A small compression spring takes a switch handle home to ON or OFF, and needs a guide that carries it between two 6 mm pins, one fixed and one on the handle's driver. The pins are 125 mm apart at both ends of the travel and 102 mm apart in the middle, where the spring presses with about 250 N; it is 20 mm in outside diameter with a 15 mm bore, and should be 71 mm long at the ends and 48 mm in the middle. The guide is to be made of two equal pieces, 1,200 a year, that lie side by side in a gap of 8.6 mm and slide on each other for a few thousand operations without jamming or buckling the spring.

Two equal flat struts lie head to tail in the spring. Each has an eye on one pin and an open fork that slides on the other, so one cut shape does for both ends.

They are 3 mm thick, which puts the pair at about 6 mm in the 8.6 mm gap. The stem is 12.6 mm wide: two stems together measure 14 mm across the corners and pass the 15 mm bore. Shoulders 20 mm wide, 27 mm from the eye, carry the spring's end, and twice 27 from 125 leaves the 71 mm asked for.

The fork is 6.6 mm wide between prongs of 3 mm. It has 2 mm to spare when the pins are closest, and its prongs reach 4 mm past the pin's centre when they are furthest apart, so it never lets go.

Pins bear and slide on narrow edges, so the struts are laser cut from 16MnCr5, case hardened and blackened.

The part in build123d (millimetres):

```python
"""Handle strut."""

from math import cos, dist, radians, sin
from build123d import *

PLAY = 0.3
HANDLE_SWING = 100
STRUT_T = 3
HOME_R = 48
HOME_ANCHOR_R = 150
HOME_ANGLE = 20
HOME_PIN_D = 6
HOME_SEAT = 27
CUT = Mode.SUBTRACT


def polar(radius, angle):
    return -radius * sin(radians(angle)), radius * cos(radians(angle))


HOME_PIN_AT, HOME_ANCHOR_AT = polar(HOME_R, HOME_ANGLE - HANDLE_SWING / 2), polar(HOME_ANCHOR_R, HOME_ANGLE)
HOME_L = dist(HOME_PIN_AT, HOME_ANCHOR_AT)


def outline(points, radius=0):
    with BuildSketch() as shape:
        Polygon(*points, align=None)
        if radius:
            fillet(shape.vertices(), radius)
    return shape.sketch


def pierce(plane, points, d, reach=7):
    with Locations(*[plane.location * Pos(*p) for p in points]):
        Cylinder(d / 2, 2 * reach, mode=CUT)


def make_strut(pin, width, shoulder, seat, near, far):
    """Two lie head to tail in a spring: each bears on one pin, and its fork slides on the other, from near to far."""
    side = [(pin + 1, -pin - 2), (pin + 1, seat - 14), (shoulder, seat - 8), (shoulder, seat), (width / 2, seat), (width / 2, far + pin / 2 + 1)]
    with BuildPart() as strut:
        with BuildSketch(Plane.YZ):
            add(outline(side + [(-y, z) for y, z in reversed(side)], 0.8))
            SlotCenterPoint((0, far), (0, near - 2), 1.1 * pin, mode=CUT)
        extrude(amount=STRUT_T)
    return strut.part


with BuildPart() as strut:
    add(make_strut(HOME_PIN_D, width=12.6, shoulder=10, seat=HOME_SEAT, near=HOME_ANCHOR_R - HOME_R, far=HOME_L))
    pierce(Plane.YZ, [(0, 0)], HOME_PIN_D + PLAY)

result = strut.part
```
